A pallet stacker's support arm has a solid core, 90 mm wide and 60 high, and one side plate on each face; this is the side plate. It carries half the load of a rocking wheel pair, 4.75 kN upward, through a fixed 20 mm pin. From that pin's axis, 42.5 mm above the floor, the core starts 103 mm behind and spans 20.5 below to 39.5 above. The mast's foot joins the outer face 773 to 893 mm behind. The wheels reach 98 mm ahead, and a cross bar between the plates lies 103 to 115 mm ahead. The pin has a locking dimple underneath, at the plate's mid-thickness. A lowered fork passes 44.5 mm above the axis and 13.5 mm outside the core's face. We need 1,200 a year for indoor use.

Ahead of the core this plate is a short cantilever, so I size it there. The moment is 4.75 kN x 103 mm = 489 N m. A section 10 mm thick and 60 high has 6,000 mm³, which gives 82 MPa in S355. The highest stress lies further back, at the front of the mast's foot. There both plates and the core, 110 mm wide together, share 9.5 kN x 773 mm = 7,344 N m over 66,000 mm³. That is 111 MPa, under a third of the yield strength, so 10 mm holds there too. Ten millimetres also leaves 3.5 mm beside the fork, and the top edge, level with the core, leaves 5 mm under it.

The plate is laser-cut and runs from 117 mm ahead of the pin, past the wheels and the cross bar, to 946 mm behind it, past the mast's foot. The nose is rounded at its corners, with 40 mm at the top.

The pin hole is drilled in a jig to 20.25 mm. A hole, tapped M5 for a set screw, runs up from the lower edge into it and meets the pin's dimple. That keeps the pin's ends free of heads, which the fork would strike. The edges are broken, and the plate is powder coated with its weldment.

The model, in CadQuery:

```python
"""Arm cheek. X runs from the nose to the rear, with the pin's axis at -663; Z runs up from the floor; Y = 0 is the plate's mid-thickness."""

import cadquery as cq

ARM_LOW = 22
ARM_TOP = 82
ARM_CHEEK_T = 10
ARM_TIP = -780
LOAD_WHEEL_D = 85
AXLE_HOLE = 20.25
BOGIE_X = -663
REAR_X = 283

side = [(REAR_X, ARM_LOW), (REAR_X, ARM_TOP), (ARM_TIP + 45, ARM_TOP, 40), (ARM_TIP, ARM_TOP - 22, 12), (ARM_TIP, ARM_LOW, 15)]
cheek = cq.Workplane("XZ").polyline([c[:2] for c in side]).close().extrude(ARM_CHEEK_T / 2, both=True)
for x, z, radius in (c for c in side if len(c) > 2):
    cheek = cheek.edges(cq.selectors.NearestToPointSelector((x, 0, z))).fillet(radius)

axle_hole = (
    cq.Workplane("XZ", origin=(BOGIE_X, 0, LOAD_WHEEL_D / 2))
    .circle(AXLE_HOLE / 2)
    .extrude(ARM_CHEEK_T / 2, both=True)
)
set_screw = (
    cq.Workplane("XY", origin=(BOGIE_X, 0, ARM_LOW))
    .circle(5 / 2)
    .extrude(LOAD_WHEEL_D / 2 - ARM_LOW)
)  # set screw

result = cheek.cut(axle_hole).cut(set_screw)
```
